A translucent blue cap closes the end of each handle of a toy gamepad. The handle's two half shells leave a round opening of 21 mm, and behind it a groove 1.8 mm wide and 23 mm across, which closes round the cap when the shells are screwed together. The gamepad, about 110 g, often lands on these ends when a child drops it. There are two on every gamepad, 100,000 a year, and they must not come off as small parts.

Since the groove closes round the cap, a flange is enough to hold it: 22.6 mm across and 1.4 mm thick, it overlaps the opening by 0.8 mm all round. No glue is needed, and the cap cannot be pulled out while the shells are shut.

I mould it in tinted polycarbonate, which gives the blue depth and takes the falls. The body is 20.8 mm across and 15.5 mm long including the flange, with a rounded end that has no corner to chip.

It is hollow, with a 1.5 mm wall, because a solid plug of this size would cool slowly and sink. Four ribs, about 1.1 mm thick, stiffen the side of the dome from inside. They stop 6 mm from the axis, so the crown takes a blow on the end with its 1.5 mm wall alone; 110 g falling 1 m brings about 1.1 J, and polycarbonate of that thickness takes many times as much. The gate sits on the flange, hidden in the groove.

The part in CadQuery (millimetres):

```python
"""Grip tip."""

import math
import cadquery as cq

TIP_D = 20.8
TIP_L = 15.5


def tip_form(inset=0.0):
    r, neck, top = TIP_D / 2 - inset, 3, TIP_L - inset
    return (
        cq.Workplane("XZ")
        .lineTo(r, 0)
        .lineTo(r - 0.1, neck)
        .bezier([(0.85 * r, top - 3), (0.45 * r, top), (0, top)], includeCurrent=True)
        .close()
        .revolve(360, (0, 0, 0), (0, 1, 0))
    )


# A rib thickens upward by its draft, on both sides and on its inner end
grow = TIP_L * math.tan(math.radians(0.6))
rib = (
    cq.Workplane("XZ")
    .polyline([(6, 3), (11, 3), (11, 3 + TIP_L), (6 - grow, 3 + TIP_L)])
    .close()
    .extrude(2, both=True)
    .intersect(
        cq.Workplane("YZ")
        .polyline([(-0.55, 3), (0.55, 3), (0.55 + grow, 3 + TIP_L), (-0.55 - grow, 3 + TIP_L)])
        .close()
        .extrude(12)
    )
)

cavity = tip_form(1.5)
for turn in range(45, 360, 90):
    cavity = cavity.cut(rib.rotate((0, 0, 0), (0, 0, 1), turn))

tip = tip_form().union(cq.Workplane("XY").circle((TIP_D + 1.8) / 2).extrude(1.4))

result = tip.cut(cavity)
```
